- Closes the right front of a quadcopter's body and holds one side of its tilting camera nose.
- Datum: craft centre on the floor's top face; x forward, y left, z up, mm.
- Fits between plates 30 apart that end at x 118, their edge at y -36. The neighbouring wall ends at x 48.5.
- Post, 6 diameter, at (113, -29.5). The floor has 3.2 holes at (57, -31) and (101, -31).
- The nose, 61 wide, turns about a sideways axis at x 157, z 20.
- A servo horn on that axis must be held still: disc 13 diameter and 1.6 thick, outer face at y -35.4, hub 6 diameter pointing inward, screw holes 4.9 from the axis.
- Servo stall torque 0.1 N m; nose 45 g. Side knocks on the nose are the worst load.
- 12,000 a year.

A knock on the nose bends this wall sideways, with the pivot 56 mm ahead of the nearer floor screw. That asks for glass-filled nylon, PA6-GF30, and for a wall that thickens with the moment: 2.4 mm at the rear and 3.8 mm at x 101, measured at the foot. Past the post it runs on as a cheek, again 3.8 mm thick there.

A sleeve over the post locates it. Two bosses take M3 heat-set inserts, so screws from below draw the foot down on the floor, which a sleeve alone can't do.

The cheek's inner face starts at y -31, 0.5 mm from the nose. The horn lies in a 13.4 mm seat that leaves about 2.6 mm of wall behind it, with a 6.2 mm bore for the hub. Two 1.15 mm pilots take the screws that hold the horn against the servo's torque. The mould parts at the foot; one side core forms the seat, bore and pilots.

The part in OpenSCAD (millimetres):

```openscad
// Right front wall.

$fn = 96;
eps = 0.01;

LOWER_T = 3;
CLEAR = 30;
Z_LOWER = 130;
Z_FLOOR = Z_LOWER + LOWER_T;
GAP = 0.2;  // between a moulding and its neighbour
HALF_W = 36;
SHOULDER_X = 47.5;
FRONT_POST = [113, 29.5];
// the wall at its thick edge; draft on deep and on shallow faces; inside radius
WALL = 2.4;
WALL_DRAFT = 0.6;
DRAFT = 1.5;
BLEND = 1;
SLEEVE_D = 9.6;
SLEEVE_BORE = 6.3;
SEAM_X = SHOULDER_X + 1;
// the cheek's end, its two faces at the foot, and the step from the wall to it
CHEEK_X = 171;
CHEEK_Y = [31, 34.8];
STEP_X = 110;
FACET = [12, 19, 35.7, 35.2];  // the slanted facet ahead of the step: length, height, and y at the step and at its toe
CHEEK_SCREW_X = [57, 101];
CHEEK_SCREW_Y = 31;
CHEEK_BOSS = [8.2, 8.8];
INSERT = [4, 5.7];  // M3 heat-set inserts
PIVOT = [157, 0, 153];
HORN_Y = -35.4;
HORN_L = 4.2;
HORN_D = 13;
HORN_T = 1.6;
HORN_HUB = 6;
HORN_SCREW_R = 4.9;
HORN_PILOT = 1.15;


// Points along an arc, from angle a0 to a1.
function arc(centre, r, a0, a1) =
    let (n = ceil(abs(a1 - a0) * $fn / 360))
    [for (i = [0:n]) let (a = a0 + (a1 - a0) * i / n) centre + r * [cos(a), sin(a)]];

function left_normal(a, b) = [a.y - b.y, b.x - a.x] / norm(b - a);

// A counterclockwise outline with its sides moved inward by d.
function inset(points, d) =
    let (n = len(points))
    [for (i = [0:n - 1])
        let (
            before = left_normal(points[(i + n - 1) % n], points[i]),
            after = left_normal(points[i], points[(i + 1) % n])
        )
        points[i] + d * (before + after) / (1 + before * after)];

// A prism with that counterclockwise outline at its foot, which narrows upward.
module drafted(outline, height, draft = DRAFT) {
    n = len(outline);
    top = inset(outline, height * tan(draft));
    polyhedron(
        points = concat(
            [for (p = outline) [p.x, p.y, 0]],
            [for (p = top) [p.x, p.y, height]]
        ),
        faces = concat(
            [[for (i = [0:n - 1]) i]],
            [[for (i = [n - 1:-1:0]) n + i]],
            [for (i = [0:n - 1]) [i, n + i, n + (i + 1) % n]],
            [for (i = [0:n - 1]) [i, n + (i + 1) % n, (i + 1) % n]]
        )
    );
}

// Slides over a standoff: narrowest half way up, with a lead-in below.
module sleeve_bore() {
    r = SLEEVE_BORE / 2;
    waist = CLEAR / 2;
    mouth = r + waist * tan(WALL_DRAFT);
    rotate_extrude()
        polygon([
            [0, -eps], [mouth + 0.3, -eps], [mouth + 0.3, 0], [mouth, 0.4],
            [r, waist], [mouth, CLEAR], [mouth, CLEAR + eps], [0, CLEAR + eps]
        ]);
}

// The wall, the sleeve and the cheek in plan, with the inside corners rounded.
function plan() =
    let (
        start = SEAM_X + GAP,
        inside = CHEEK_Y[0],
        outside = CHEEK_Y[1],
        stout = HALF_W - outside + inside,  // the wall grows as thick as the cheek, as the moment of a side knock on the nose does
        reach = SLEEVE_D / 2 + BLEND,
        // the blends from the sleeve to the wall and to the cheek
        wall_dy = stout - BLEND - FRONT_POST.y,
        wall_dx = sqrt(reach * reach - wall_dy * wall_dy),
        wall_a = atan2(wall_dy, wall_dx),
        cheek_dy = inside - BLEND - FRONT_POST.y,
        cheek_dx = sqrt(reach * reach - cheek_dy * cheek_dy),
        cheek_a = atan2(cheek_dy, cheek_dx),
        // the blend at the foot of the step
        step_a = atan2(HALF_W - outside, 1)
    )
    concat(
        [
            [start, HALF_W],
            [start, HALF_W - WALL],
            [CHEEK_SCREW_X[0], HALF_W - WALL],
            [CHEEK_SCREW_X[1], stout]
        ],
        arc(FRONT_POST + [-wall_dx, wall_dy], BLEND, 90, -wall_a),
        // the blends already hold the sleeve's end points
        let (sleeve = arc(FRONT_POST, SLEEVE_D / 2, 180 - wall_a, 360 + cheek_a))
            [for (i = [1:len(sleeve) - 2]) sleeve[i]],
        arc(FRONT_POST + [cheek_dx, cheek_dy], BLEND, 180 + cheek_a, 90),
        [
            [CHEEK_X - 0.8, inside],
            [CHEEK_X, inside + 0.8],
            [CHEEK_X, outside - 0.8],
            [CHEEK_X - 0.8, outside]
        ],
        arc([STEP_X + 1 + BLEND * tan(step_a / 2), outside + BLEND], BLEND, 270, 270 - step_a),
        [[STEP_X, HALF_W]]
    );

module facet() {
    length = FACET[0];
    height = FACET[1];
    heel = FACET[2];
    toe = FACET[3];
    back = CHEEK_Y[1] - 1;
    end = STEP_X + length - 0.5;
    run = length - 1;
    intersection() {
        drafted([
            [STEP_X - 1, back], [STEP_X + length, back],
            [STEP_X + length, toe], [STEP_X - 1, heel]
        ], height, WALL_DRAFT);
        translate([0, HALF_W, 0])
            rotate([90, 0, 0])
                linear_extrude(5)
                    polygon([
                        [end - 2 * run, -height],
                        [end + run, -height],
                        [end - 2 * run, 2 * height]
                    ]);
    }
}

module boss() {
    r = CHEEK_BOSS[0] / 2;
    hull()
        for (y = [0, 0.5])
            translate([0, y, 0])
                cylinder(h = CHEEK_BOSS[1], r1 = r, r2 = r - CHEEK_BOSS[1] * tan(DRAFT));
}

// The left one, with its cheek, before the pivot is cut.
module front_wall() {
    difference() {
        union() {
            drafted(plan(), CLEAR, WALL_DRAFT);
            facet();
            for (x = CHEEK_SCREW_X)
                translate([x, CHEEK_SCREW_Y, 0])
                    boss();
        }
        // two screws draw it down on the lower plate
        for (x = CHEEK_SCREW_X)
            translate([x, CHEEK_SCREW_Y, -eps])
                cylinder(h = INSERT[1] + 1.3 + eps, d = INSERT[0]);
        translate(FRONT_POST)
            sleeve_bore();
    }
}

// The servo horn's seat, its hub and its two screws.
module horn_cut() {
    cylinder(h = HORN_T, r = HORN_D / 2 + GAP);
    cylinder(h = 2 * HORN_L, r = HORN_HUB / 2 + GAP / 2);
    for (x = [-HORN_SCREW_R, HORN_SCREW_R])
        translate([x, 0, 0])
            cylinder(h = 2 * HORN_L, d = HORN_PILOT);
}


difference() {
    mirror([0, 1, 0])
        front_wall();
    translate([PIVOT.x, HORN_Y, PIVOT.z - Z_FLOOR])
        rotate([-90, 0, 0])
            horn_cut();
}
```
